Several steel arms swing side by side on one fixed shaft of 29.99 mm, and spacers must keep them in their places along it. Each spacer fills a nominal 4.0 mm gap: one face meets a swinging hub, 50 mm outside with a 37 mm bearing seat, and the other meets a fixed plate, a second hub or a 47 mm thrust washer. The hubs turn back and forth by up to 25°, about 25 times a minute, with grease creeping out of their bearings and little side load; the whole row should keep 0.1 mm of play, and 80 spacers a year are wanted.

This spacer is also a thrust bearing, because steel hubs rub on it at every stroke. Phosphor bronze runs well against steel with the little grease that reaches it, and it wears before the hub does.

The outside is 47 mm, the same as the thrust washers. It overlaps the hub's face by 5 mm all round the 37 mm seat and stays inside the hub's 50 mm edge. The 30.1 mm bore slides freely on the shaft.

The ring is turned 4.5 mm thick, more than its gap, because rings of 3.96 mm, a little under the gap, would be too thin. A row has four rings and six thrust washers, and with each of them 0.04 mm under its gap there would be 10 × 0.04 = 0.4 mm of play instead of 0.1 mm, and nothing left to face off. Errors of many hubs and rings add up along the shaft too, so the rings are faced to suit at assembly until the row has its 0.1 mm of play. With every other part at its drawn size, that takes 0.46 mm off each and leaves them about 4.04 mm thick. A plain ring turned from bar makes that easy. Its edges have 0.3 mm chamfers; facing removes those on one side, so they are cut again there.

The part in CadQuery (millimetres):

```python
"""Pivot ring."""

import cadquery as cq

# As turned; faced to suit at assembly, to about 4.04, so that the row of arms keeps 0.1 of play. The faced side is then chamfered again
result = (
    cq.Workplane("XY")
    .circle(47 / 2)
    .circle(30.1 / 2)
    .extrude(4.5)
    .edges("%CIRCLE")
    .chamfer(0.3)
)
```
